We need a cover for the electronics tower of a wafer prealigner, closing top and back. Service slides it off backwards with every cable plugged in. Origin: the open front side, mid-width, on the floor; x runs back, z up.

It fastens to a foot 150 wide and 24 high that ends at x 83.5 with R5 corners. On each side the foot has M3 threads at x 6 and 78, z 5 and 20. There are two side panels, one of which carries the connectors. Their outer faces are at y ±80, and they fill x 1.5 to 82.5 and z 36 to 155.5. The frames behind them reach x 83.5 and z 156.5. They start at z 32, on a deck 149 wide that lies on the foot, and up to z 36 they stand back to y ±73. Their back corners have R5.5 at the top and a 5 chamfer at the bottom. The cover's open side closes against a wall at x 0, 160 wide and up to z 160.

Stay inside x 95, 170 wide and z 172. No screw head may stick out, and hands will touch the edges. It carries no load but handling, in clean air that is wiped down. Volume is 300 a year.

Sliding off past the cables means the sides must be open toward the front, so the cover is only a top, a back and two low lugs. The walls are 3, but the lugs need 4.9 to lie on the foot and end flush with the panels. An M3 head then sinks 3.5 and still has 1.4 under it. Bent 3 mm sheet can't do that. Milling from solid would start from 87 x 160 x 160, a 6 kg block. Investment casting in A356 gives both thicknesses in one seamless piece, and 300 a year can carry a wax die.

Casting tolerance is too loose for the foot, so the lugs are cast with 0.8 extra inside and milled to 150.2 apart, 0.2 of play in all. The counterbores are milled too. Rims and window edges are cast with R0.5 for the hands, outer corners with R2. Hands also meet the lugs' inner edges, the back's lower inner edge and the counterbores' rims when the cover is off. These are sharp after milling, so they are then broken by 0.5. Paint covers the cast surface.

The part in CadQuery (millimetres):

```python
"""Cover. It slides on toward the wall, with every cable plugged in. Origin: the middle of the open side, on the floor."""

import cadquery as cq

clear_d = {3: 3.4, 4: 4.5, 5: 5.5}
cbore_d = {3: 6.5, 4: 8, 5: 9.5}
cbore_h = {3: 3.5, 4: 4.5}
edge_r = 0.5  # rounded or broken edges that a hand meets
foot_w = 150
foot_r = 5
deck_end = 163.5
tower_w, tower_h, tower_end, wall_t = 160, 160, 255, 4
wall_gap = 0.5  # from deck_end to the wall that the cover closes against
wall_x = deck_end + wall_gap
tower_x = wall_x + wall_t
cover_t, cover_r, cover_inside_r, lug_h = 3, 2, 4, 34.5
lug_play = 0.2  # of both lugs together on the housing's foot
lug_t = (tower_w - foot_w - lug_play) / 2
lug_stock, lug_seat_l, lug_seat_h = 0.8, 83.8, 35  # the lugs' seats are milled on the casting
panel_x = 210
cover_screws = [(panel_x + x, z) for x in (-36, 36) for z in (5, 20)]


def block(length, width, height):
    """A box from x = 0 and z = 0 up, even about the x axis."""
    return cq.Workplane("XY").box(length, width, height, centered=(False, True, False))


def cover_shell():
    """Top, back and two lugs, without a seam: an investment casting."""
    length = tower_end - tower_x
    inside_l = length - cover_t
    window = (
        block(inside_l, 2 * tower_w, tower_h - cover_t - lug_h)
        .edges("|Y and >X")
        .fillet(cover_inside_r)
        .translate((0, 0, lug_h))
    )
    room = (
        block(inside_l, foot_w + lug_play - 2 * lug_stock, tower_h / 2)
        .edges("|Z and >X")
        .fillet(cover_inside_r)
    )

    def is_rim(edge):
        """The open side, the underside, and the window's outline on both sides."""
        c = edge.Center()
        on_window = (
            abs(c.y) > tower_w / 2 - edge_r
            and c.x < inside_l + edge_r
            and lug_h - edge_r < c.z < tower_h - cover_t + edge_r
        )
        return c.x < 1e-3 or c.z < 1e-3 or on_window

    return (
        block(length, tower_w, tower_h)
        .edges("(>X or >Z) exc (<X or <Z)")
        .fillet(cover_r)
        .cut(window)
        .edges()
        .filter(is_rim)
        .fillet(edge_r)
        .cut(room)
    )


seats = block(lug_seat_l, foot_w + lug_play, lug_seat_h).edges("|Z and >X").fillet(foot_r)
cover = cover_shell().cut(seats)

# The inner edges are broken by edge_r after milling. Each cutter reaches past its edge, so that it cuts clean through
back_x = tower_end - tower_x - cover_t
seat_w = foot_w + lug_play
past = 2 * edge_r
slope = past + edge_r
lower_edges = (
    block(back_x + 3 * past, seat_w + 2 * past, 2 * past)
    .edges("|Z and >X")
    .fillet(foot_r + past)
    .faces(">Z")
    .edges()
    .chamfer(slope)
    .translate((-2 * past, 0, -past))
)
front_edges = (
    block(2 * past, seat_w + 2 * past, lug_h + 2 * past)
    .edges("|Z and >X")
    .chamfer(slope)
    .translate((-past, 0, -past))
)
cover = cover.cut(lower_edges).cut(front_edges)
for side in (-1, 1):
    upper_edge = (
        block(back_x - edge_r + past, 2 * cover_inside_r, 2 * cover_inside_r)
        .edges(">X and <Z")
        .fillet(cover_inside_r)  # follows the lug's edge up into the back
        .rotate((0, 0, 0), (1, 0, 0), side * 45)
        .translate((-past, side * (seat_w + edge_r) / 2, lug_h - edge_r / 2))
    )
    cover = cover.cut(upper_edge)

screw = (clear_d[3], cbore_d[3], cbore_h[3], lug_t + 1)
cover = (
    cover.copyWorkplane(cq.Workplane("XZ", origin=(0, -tower_w / 2, 0)))
    .pushPoints([(x - tower_x, z) for x, z in cover_screws])
    .cboreHole(*screw)
)
cover = (
    cover.copyWorkplane(cq.Workplane("ZX", origin=(0, tower_w / 2, 0)))
    .pushPoints([(z, x - tower_x) for x, z in cover_screws])
    .cboreHole(*screw)
)

def is_bore_rim(edge):
    """A counterbore's rim on a lug's outer face."""
    on_side = abs(edge.Center().y) > tower_w / 2 - 1e-3
    return on_side and edge.geomType() == "CIRCLE" and abs(edge.radius() - cbore_d[3] / 2) < 1e-3


cover = cover.edges().filter(is_bore_rim).chamfer(edge_r)

result = cover
```
